In a robot's elbow, this plate closes the grease room behind the roll gears and carries the pinion's reducer, 123 mm from the roll axis at −18° (seen from the gears). It swings on a 6 mm dowel at radius 90, 70°, moved by an eccentric pin at radius 90, 265°, with a 6 mm head and 0.3 throw, to take up 0.06 mm of backlash. Round the roll axis it holds an 80 × 100 × 10 shaft seal; the reducer has a 62 mm pilot and four M4 screws at radius 35.5, from 0°. The housing's M5 threads lie at radius 90 (45°, 95°, 145°, 195°, 245°, 285°) and, round the pinion, radius 56 (50°, −18°, −86°), in a recess with radii 96.8 and 62.8 about the two axes. The gears start 6 mm in front, and their peak tooth force is 744 N. We need 1,000 a year.

The dowel hole and the reducer's bore set the pinion's distance from the roll gear, whose shaft runs in the housing, and the seal's bore must lie true to that shaft, so all three are cut in one set-up. The blank is laser-cut from 10 mm 6061-T6, as thick as the seal is wide, which also gives the reducer's M4 screws a full thread.

The pins are 178 mm apart, so 0.3 mm of throw turns the plate by 0.0017 rad. The pinion then closes in by 90 × 0.0017 = 0.15 mm, which takes up 0.15 × 2 tan 20° = 0.11 mm of backlash, nearly twice what is needed. The screw holes end the swing sooner: the furthest lies 200 mm from the dowel and has 0.25 mm to spare, so the plate stops at 0.25 / 200 = 0.00125 rad. That takes up 90 × 0.00125 × 2 tan 20° = 0.08 mm, which is still enough.

Taking up 0.06 mm moves the furthest screw hole by about 0.18 mm, within the 0.25 that a 5.5 mm hole allows round an M5. It also shifts the shaft seal by 0.08 mm, which its lip must follow. The eccentric's head works in a slot along the line to the dowel. The outline stays 0.8 mm inside the recess, so the plate can swing.

CAD program (FreeCAD, mm):

```python
"""Gear plate. The origin lies on the elbow axis: the roll axis runs along x at y = 0, z = 200. The gears stand toward +x, and angles run from +y toward +z."""

import math
import FreeCAD as App
import Part
from FreeCAD import Vector

X = Vector(1, 0, 0)
ROLL_OFFSET = 200  # elbow axis to roll axis
LEAD_IN = 0.5
CLEAR = {3: 3.4, 4: 4.5, 5: 5.5, 6: 6.6, 8: 9, 10: 11, 12: 13.5}


def polar(radius, angles, centre=(0, 0)):
    return [(centre[0] + radius * math.cos(math.radians(a)), centre[1] + radius * math.sin(math.radians(a))) for a in angles]


def evenly(count, first=0):
    return [first + 360 * k / count for k in range(count)]


def tangents(outline):
    """The angles at which the straight runs of an outline leave each circle for the next; a negative radius is a hollow corner."""
    runs = []
    for (u0, v0, r0), (u1, v1, r1) in zip(outline, outline[1:] + outline[:1]):
        runs.append(math.atan2(v1 - v0, u1 - u0) - math.acos((r0 - r1) / math.hypot(u1 - u0, v1 - v0)))
    return runs


def wire(level, outline):
    def point(circle, angle):
        u, v, r = circle
        return Vector(level, u + r * math.cos(angle), v + r * math.sin(angle))

    runs, edges = tangents(outline), []
    for i, circle in enumerate(outline):
        before, after = runs[i - 1], runs[i]
        if circle[2] > 0:
            turn = (after - before) % (2 * math.pi)
        else:
            turn = -((before - after) % (2 * math.pi))
        following = outline[(i + 1) % len(outline)]
        start, end = point(circle, before), point(circle, after)
        edges.append(Part.Arc(start, point(circle, before + turn / 2), end).toShape())
        edges.append(Part.LineSegment(end, point(following, after)).toShape())
    return Part.Wire(edges)


def prism(start, end, outline):
    """An outline drawn straight along x, between two levels."""
    return Part.Face(wire(start, outline)).extrude(X * (end - start))


def rod(start, end, centre, d):
    return Part.makeCylinder(d / 2, end - start, Vector(start, *centre), X)


def bored(mouth, floor, centre, d):
    """A fitting bore, H7, with a lead-in at its mouth."""
    lead_in = Part.makeCone(d / 2 + LEAD_IN, d / 2, LEAD_IN, Vector(mouth, *centre), X)
    return lead_in.fuse(rod(mouth + LEAD_IN, floor, centre, d))


ROLL_UNIT_BODY = 62
ROLL_UNIT_RIM_SPOTS = polar(35.5, evenly(4))
ROLL = (0, ROLL_OFFSET)
GEAR_PLATE_X = 142
GEAR_PLATE_T = 10
ROLL_GEAR_TEETH, ROLL_PINION_TEETH = 104, 60
ROLL_CENTRES = 1.5 * (ROLL_GEAR_TEETH + ROLL_PINION_TEETH) / 2
LOBE_ANGLE = -18
LOBE = polar(ROLL_CENTRES, [LOBE_ANGLE], ROLL)[0]
GEAR_PLATE_SCREWS = polar(90, (45, 95, 145, 195, 245, 285), ROLL) + polar(56, (50, -18, -86), LOBE)
PLATE_PIVOT, PLATE_ECCENTRIC = polar(90, (70, 265), ROLL)
ECCENTRIC_THROW = 0.3
PIN_SLIP = 6.03


def twin(big, small, waist=12):
    """The outline round the roll axis and the pinion's lobe."""
    a, b = big + waist, small + waist
    spread = math.degrees(math.acos((a * a + ROLL_CENTRES ** 2 - b * b) / (2 * a * ROLL_CENTRES)))
    below, above = polar(a + 0.01, (LOBE_ANGLE - spread - 0.02, LOBE_ANGLE + spread + 0.02), ROLL)
    return [(*ROLL, big), (*below, -waist + 0.1), (*LOBE, small), (*above, -waist + 0.1)]


BACK_SEAL = (80, 100, 10)
PIN_LINE = math.degrees(math.atan2(PLATE_ECCENTRIC[1] - PLATE_PIVOT[1], PLATE_ECCENTRIC[0] - PLATE_PIVOT[0]))

level = GEAR_PLATE_X - GEAR_PLATE_T
through = GEAR_PLATE_X + 0.5
plate = prism(level, GEAR_PLATE_X, twin(96, 62, 13))

# screws
cuts = [rod(level - 0.5, through, spot, CLEAR[5]) for spot in GEAR_PLATE_SCREWS]
# back seal
cuts.append(bored(level, through, ROLL, BACK_SEAL[1]))
# roll reducer
cuts.append(bored(level, through, LOBE, ROLL_UNIT_BODY))
# pivot
cuts.append(bored(level, through, PLATE_PIVOT, PIN_SLIP))
# slot of the eccentric pin
slot = [(*end, 3.02) for end in polar(2 * ECCENTRIC_THROW, (PIN_LINE, PIN_LINE + 180), PLATE_ECCENTRIC)]
cuts.append(prism(level - 0.5, through, slot))
# roll reducer, M4 threads at their full diameter
cuts += [rod(level - 0.5, through, (LOBE[0] + u, LOBE[1] + v), 4) for u, v in ROLL_UNIT_RIM_SPOTS]

for tool in cuts:
    plate = plate.cut(tool)

result = plate
Part.show(result)
```
